This conductor brings a battery module's negative pole, 50 A continuous, from the far end of the cell row back to the terminals at the near end; 250,000 are needed a year. Its start is a flat M6 seat, taken as the origin, and its end is an upright M8 seat whose face looks along +x at x = 455.5, y = -30, z = -29.5 mm. Between them it must pass a 20 mm gate in a fence beside the first seat, then lie in a channel that spans y = -39.8 to -17.4, with saddles 16.4 mm wide centred on y = -30 at z = 0 and a lid 11.5 mm above them, while the row's length may scatter by about 1 mm.

I stamp this from 2 mm ETP copper and tin it for the bolted joints. A cable would need two lugs and a crimping step, and wouldn't hold its place in the channel.

Width is 16 mm, which leaves 0.2 mm at each side in the saddles. The section is 32 mm², so 50 A makes 1.6 A/mm². Over about 515 mm of path the resistance is 0.28 mΩ and the loss 0.7 W.

The sideways step from the M6 seat to the channel is cut in the flat as an L, 30 mm from hole to centreline. Only one bend is then needed, at the far end, where the bar turns down onto the M8 seat. Its inside radius equals the 2 mm thickness.

The M6 hole is a slot of 7.6 x 6.6 mm along the row, which takes up the scatter in length. The M8 hole is a plain 9 mm.

The part in CadQuery (millimetres):

```python
"""Negative bar.

The origin here is the middle of the cell row, on the channel's centreline and the bar's underside.
The M6 seat, the brief's origin, lies at (-213.25, 30, 0); the axes point the same way.
"""

import cadquery as cq

GAP = 2  # the dark seam between two units
CLEAR = {3: 3.4, 4: 4.5, 5: 5.5, 6: 6.6, 8: 9, 10: 11}  # clearance holes
PORT_IN = 9
PORT_BOSS = 11
TRAY_T = 1.5
RAIL_Z = GAP + PORT_IN + PORT_BOSS / 2
TRAY_Z = RAIL_Z + TRAY_T
CELLS = 16
CELL_T = 24
CELL_H = 165
POLE_H = 3
POLE_Y = 61.5
CUSHION_SET = 1.5
FILM = 0.5
LINER_T = 1
PAD_T = 1.5
PRESS_T = 18
CELL_LINK_T = 1.5
BAR_W = 16
BAR_T = 2
BAR_END = 9
NEGATIVE_Y = -91.5
STACK_PLAY = 1
TERMINAL_Z = 160
TERMINAL_OUT = 20
CELL_PITCH = CELL_T + CUSHION_SET
ROW_L = CELLS * CELL_PITCH - CUSHION_SET
PRESS_X, CELL_Z = ROW_L / 2 + LINER_T, FILM + PAD_T
SEAT_X, STACK_END = PRESS_X + PRESS_T / 2, PRESS_X + PRESS_T
CELL_TOP = TRAY_Z + CELL_Z + CELL_H
BAR_Z = CELL_TOP + POLE_H + CELL_LINK_T


def terminal_bar(start):
    """Runs from start to the stack's right end and turns down onto a terminal post."""
    x, drop = STACK_END + TERMINAL_OUT, TERMINAL_Z - BAR_Z
    strip = (
        cq.Workplane("XZ")
        .moveTo(start, 0)
        .lineTo(x - BAR_T, 0)
        .tangentArcPoint((x, -BAR_T), relative=False)
        .lineTo(x, drop - BAR_END)
        .lineTo(x + BAR_T, drop - BAR_END)
        .lineTo(x + BAR_T, -BAR_T)
        .tangentArcPoint((x - BAR_T, BAR_T), relative=False)
        .lineTo(start, BAR_T)
        .close()
        .extrude(BAR_W / 2, both=True)
    )
    hole = cq.Workplane("YZ", origin=(x, 0, drop)).circle(CLEAR[8] / 2).extrude(BAR_T)
    return strip.cut(hole)


reach, half = -POLE_Y - NEGATIVE_Y, BAR_W / 2
elbow = (
    cq.Workplane("XY", origin=(-SEAT_X, 0, 0))
    .polyline([(-half, -half), (BAR_W, -half), (BAR_W, half), (half, half), (half, reach + BAR_END), (-half, reach + BAR_END)])
    .close()
    .extrude(BAR_T)
    .edges("|Z").edges("<X and <Y").fillet(4)
    .edges("|Z").edges(">Y").fillet(2)
    .edges("|Z").edges(cq.selectors.NearestToPointSelector((-SEAT_X + half, half, BAR_T / 2))).fillet(2)
)
seat_slot = (
    cq.Workplane("XY", origin=(-SEAT_X, reach, 0))
    .slot2D(CLEAR[6] + STACK_PLAY, CLEAR[6])
    .extrude(BAR_T)
)

result = terminal_bar(-SEAT_X).union(elbow).cut(seat_slot)
```
